A filled bag lies on a gripper's tines, and something must press on it from above so that it can't slide while the robot swings. Your piece does that. It hangs under a guided cylinder whose end plate is 54 mm long by 96 mm wide, with four M6 threads at ±16 mm lengthwise and ±20 mm across, all from the cylinder's axis.

The push is 410 N. The bag's surface is lumpy, so all of it may land at one end. Tine tips start 72 mm either side of the middle, and the pad should press over them. Bearing housings leave 187 mm either side. Bags are up to 650 mm long, of paper or woven plastic, and mustn't be torn. The area is dusty and hosed down. One a robot, 400 a year.

The pad is 420 mm long and 300 wide. It overlaps the tines by 78 mm on each side, so the bag is gripped against them and not pushed through the gap. It also keeps 37 mm from the housings.

It is one 3 mm sheet with both long edges bent up 25 mm. The lips do two jobs. They turn the long edges away from the bag, which meets a 7 mm radius there; the short ends stay flat. They also stiffen the sheet: with 410 N at one end, 183 mm beyond the end plate, a flat sheet would sag about 6 mm. This one would sag about 0.2 if the sheet between the lips kept its shape. It doesn't quite: the lips are 300 mm apart and the end plate holds only the middle 96 mm, so with the push at the middle of an end, that end gives by a few millimetres.

The short ends lie on any bag longer than 420 mm, and one of them may take the whole push. Left square from the laser, they could tear the bag. So the lower edge of both ends is rounded to 1.5 mm over its full length, up the lips too, while the sheet is still flat.

Four 6.6 mm holes match the cylinder's plate.

Stainless 304 needs no paint that would rub off on bags, and stands hosing. Laser, edge grinder and press brake make it without special tools.

CAD program (CadQuery, mm):

```python
"""Press pad."""

import cadquery as cq

CLEAR = {3: 3.4, 4: 4.5, 5: 5.5, 6: 6.6, 8: 9, 10: 11, 12: 13.5, 16: 17.5, 20: 22}
PAD = (420, 300, 3)
PAD_LIP = 25
PAD_EDGE = 1.5  # radius under the short ends, which lie on long bags


def corners(dx, dy):
    return [(i * dx, j * dy) for i in (-1, 1) for j in (-1, 1)]


PAD_SCREWS = corners(16, 20)


def make_press_pad():
    length, width, t = PAD
    inside = (
        cq.Workplane("XY", origin=(0, 0, t))
        .box(length, width - 2 * t, PAD_LIP - t, centered=(True, True, False))
        .edges("|X and <Z")
        .fillet(t + 1)
    )
    pad = (
        cq.Workplane("XY")
        .box(length, width, PAD_LIP, centered=(True, True, False))
        .edges("|X and <Z")
        .fillet(2 * t + 1)
        .cut(inside)
    )
    screws = cq.Workplane("XY").pushPoints(PAD_SCREWS).circle(CLEAR[6] / 2).extrude(t)
    pad = pad.cut(screws)
    return pad.faces("<Z").edges("|Y").fillet(PAD_EDGE)  # it runs on up the lips; ground before bending


result = make_press_pad()
```
